A removable front panel closes the control box of a mains-powered pipe welder and carries its controls. From the centre of the opening, which is 50 mm high between flat lips in a box 102 mm wide, the box offers M4 threads at x ±44.8, z ±15.5, and a dial mark on the upper lip begins at z 27.5 and must stay visible. The thermostat sits behind at x 16.5 with a 6 mm spindle and two M4 threads at z ±14; two lamps with M10 barrels stand at x −26, z ±11. Hand torque on the dial is about 0.1 N·m, the panel must be earthed through a 6.3 mm tab welded to its back, with the blade at x −15, z −22, and 20,000 are needed a year.

The panel carries little more than 0.1 N·m, so 1 mm DC01 is enough and it stays flat, with no folds. A compound die pierces and blanks it in one stroke, which holds the holes true to each other and to the edge.

At 101 × 54 mm it overlaps each lip by 2 mm and ends 0.5 mm below the dial mark. The corners have a 2 mm radius.

All M4 holes are 4.5 mm, to take up the welded box's tolerance. The spindle has a 10 mm hole, so it cannot rub, and the lamp barrels have 10.4 mm. Powder coat covers the panel, with its earth point masked.

CAD program (OpenSCAD, mm):

```openscad
// Cover, lying on its back with the front face up: the brief's z is y here.

$fn = 96;

THIN = 1;
M4_CLEAR = 4.5;
COVER_W = 101;
COVER_H = 54;
COVER_R = 2;
COVER_SCREWS = [for (x = [-44.8, 44.8], z = [-15.5, 15.5]) [x, z]];
KNOB_X = 16.5;
SPINDLE_HOLE = 10;
LAMP_X = -26;
LAMP_Z = 11;
LAMP_HOLE = 10.4;
STAT_SPAN = 28;

module rounded_rectangle(w, h, r) {
    offset(r = r)
        square([w - 2 * r, h - 2 * r], center = true);
}

module cover() {
    linear_extrude(height = THIN)
        difference() {
            rounded_rectangle(COVER_W, COVER_H, COVER_R);
            for (p = concat(COVER_SCREWS, [[KNOB_X, STAT_SPAN / 2], [KNOB_X, -STAT_SPAN / 2]]))
                translate(p)
                    circle(d = M4_CLEAR);
            translate([KNOB_X, 0])
                circle(d = SPINDLE_HOLE);
            for (z = [LAMP_Z, -LAMP_Z])
                translate([LAMP_X, z])
                    circle(d = LAMP_HOLE);
        }
}

cover();
```
